Design the front of a small drawer that closes flush in an opening 504 × 140 mm. A rail crosses 21 mm behind the case's face, from 118 mm above the sill upward. The drawer's sides are 10 mm thick and 115 high, and its 6 mm plywood bottom has its underside 10.5 mm above the lower edge.

A handle with a 110 × 36 mm backplate has two posts at 76 mm centres; their 7 mm spigots enter the wood by 7 mm, and M4 screws reach them from inside. Someone may pull it with 200 N. A lock goes in from behind at the top centre: plate 64 × 56 × 1.5 mm, case 34 × 48 × 9, key pin 32 mm below the top edge. Its four 3 × 16 screws sit 26 mm to each side of the pin, 16 above it and 18 below. The keyhole plate reaches 25 mm below the pin and its keyhole 12 mm; its two 1.6 × 8 screws sit 16 mm to each side of the pin and 4 below it. The front shows, and its height changes by 0.75% either way with the seasons. 120 a year.

At 502.5 × 137 mm the front has 0.75 mm at each side and 3 mm above, of which damp takes 1 mm. It is stained oak, 20 mm thick, and so clears the rail behind by 1 mm.

The handle cannot sit at mid-height. The keyhole plate ends 80 mm up, and a backplate centred at 68.5 would reach 86.5. I centre it at 59, where its top is at 77. Its post holes are 7.2 mm for the first 8 mm, then 4.5.

Two half-blind dovetail sockets at each end, 12 mm deep, pass the 200 N into the sides and leave 8 mm of unbroken face. The bottom's groove is 6.5 high and 5 deep, and stops 3 mm short of each end so that it doesn't show. The lock's stepped pocket leaves 9.3 mm of wood in front. All of it is routed, so the pocket corners are round.

The part in CadQuery (millimetres):

```python
"""Short drawer front, lying on its face: y runs up from the lower edge, z from the face back into the drawer."""

import cadquery as cq

WIDTH = 1070
SIDE_T = 20
ARRIS = 1
RAIL_T = 22
OPENINGS = {"Lower": 212, "Middle": 188, "Upper": 164, "Short": 140}
GROOVE_W = 6.5
FIT = 0.2
POCKET_R = 3
TAIL_L, TAIL_W, TAIL_ANGLE, TAIL_REBATE, SOCKET_R = 12, 24, 8, 4, 5  # half-blind dovetails
RELIEF_R = 2.5
FRONT_T, TOP_GAP, SIDE_GAP = 20, 3, 0.75
DRAWER_SIDE_T = 10
GROOVE_Y, GROOVE_DEPTH, GROOVE_STOP, FIRST_TAIL, LAST_TAIL, TAIL_PITCH = 10, 5, 3, 34, 24, 42
CENTRES, SHORT_HANDLE_Y, KEY_DROP = 76, 59, 32
SPIGOT_D = 7
SPIGOT_L = 9
KEYHOLE_L = 12
SHIELD_T = 1.6
SHIELD_DROP = 4
SIDE_LOBE_X = 16
LOCK_W, LOCK_H, LOCK_PLATE_T, LOCK_CASE_W, LOCK_CASE_H, LOCK_CASE_T = 64, 56, 1.5, 34, 48, 9  # 2 1/2 inch cut drawer lock, 1 1/4 inch to the pin
LOCK_SCREWS = [(x, y) for x in (-26, 26) for y in (-18, 16)]  # from the key pin
LOCK_SCREW = (3, 16, 3.5, 2)
SMALL_SCREW = (1.6, 8, 1.8, 1.1)
POST_SCREW_HOLE = 4.5
INNER_W = WIDTH - 2 * SIDE_T
SHORT_W = (INNER_W - RAIL_T) / 2
HANDLE_X = (SHORT_W + RAIL_T) / 2
FRONT_W = {kind: (SHORT_W if kind == "Short" else INNER_W) - 2 * SIDE_GAP for kind in OPENINGS}
FRONT_H = {kind: h - TOP_GAP for kind, h in OPENINGS.items()}
BOX_H = {kind: h - RAIL_T * (kind == "Short") for kind, h in FRONT_H.items()}  # the short drawers' sides pass under the top rails
HANDLES = {kind: [(0, SHORT_HANDLE_Y)] if kind == "Short" else [(x, h / 2) for x in (-HANDLE_X, HANDLE_X)] for kind, h in FRONT_H.items()}
BACK_Y = GROOVE_Y + GROOVE_W


def drawer_tails(kind):
    span = BOX_H[kind] - FIRST_TAIL - LAST_TAIL
    spaces = round(span / TAIL_PITCH)
    return [FIRST_TAIL + k * span / spaces for k in range(spaces + 1)]


def block(xs, ys, zs, r=0):
    """A board, groove or pocket between two limits along each axis; r rounds its upright corners."""
    body = cq.Workplane("XY", origin=(sum(xs) / 2, sum(ys) / 2, min(zs))).box(
        abs(xs[1] - xs[0]), abs(ys[1] - ys[0]), abs(zs[1] - zs[0]), centered=(True, True, False)
    )
    return body.edges("|Z").fillet(r) if r else body


def about(middle, size):
    return middle - size / 2, middle + size / 2


def socket(mate_t):
    """A half-blind dovetail socket below z = 0, at a board's end, for the tail of a board mate_t thick.
    The cutter runs on along each flank to clear the tail's corners; the tail is cramped home on the flat land between."""
    reach = mate_t - TAIL_REBATE
    return (
        cq.Workplane("XY", origin=(0, 0, -TAIL_L))
        .pushPoints([(0, y) for y in about(0, TAIL_W + FIT - 2 * SOCKET_R)])
        .slot2D(2 * reach + 2 * SOCKET_R, 2 * SOCKET_R)
        .extrude(TAIL_L, taper=TAIL_ANGLE)
        .union(block((-reach, reach), about(0, TAIL_W - 2 * SOCKET_R), (-TAIL_L, 0)))
    )


def pilot_depth(screw, through):
    return screw[1] - through + 0.5


kind = "Short"

w, h = FRONT_W[kind], FRONT_H[kind]
key_y, lock_z = h - KEY_DROP, FRONT_T - LOCK_PLATE_T
posts = [(x + u, y) for x, y in HANDLES[kind] for u in about(0, CENTRES)]

front = block(about(0, w), (0, h), (0, FRONT_T)).faces("<Z").edges().chamfer(ARRIS)
for x in about(0, w):
    for y in drawer_tails(kind):
        front = front.cut(socket(DRAWER_SIDE_T).translate((x, y, FRONT_T)))
front = front.cut(block(about(0, w - 2 * GROOVE_STOP), (GROOVE_Y, BACK_Y), (FRONT_T - GROOVE_DEPTH, FRONT_T), RELIEF_R))
for wide, high, floor in ((LOCK_W, LOCK_H, lock_z), (LOCK_CASE_W, LOCK_CASE_H, lock_z - LOCK_CASE_T - FIT)):
    front = front.cut(block(about(0, wide + 2 * FIT), about(h, 2 * (high + FIT)), (floor, FRONT_T), POCKET_R))

front = (
    front.copyWorkplane(cq.Workplane("XY", origin=(0, key_y, lock_z)))
    .pushPoints(LOCK_SCREWS)
    .hole(LOCK_SCREW[3], pilot_depth(LOCK_SCREW, LOCK_PLATE_T))
)

result = (
    front.copyWorkplane(cq.Workplane("XY"))
    .pushPoints([(0, key_y - KEYHOLE_L / 2 + 1)])
    .slot2D(KEYHOLE_L - 2 + 2 * POCKET_R, 2 * POCKET_R, 90)
    .cutThruAll()
    .pushPoints(posts)
    .circle(POST_SCREW_HOLE / 2)
    .cutThruAll()
    .pushPoints(posts)
    .circle((SPIGOT_D + FIT) / 2)
    .cutBlind(SPIGOT_L - 1)
    .pushPoints([(x, key_y - SHIELD_DROP) for x in (-SIDE_LOBE_X, SIDE_LOBE_X)])
    .circle(SMALL_SCREW[3] / 2)
    .cutBlind(pilot_depth(SMALL_SCREW, SHIELD_T))
)
```
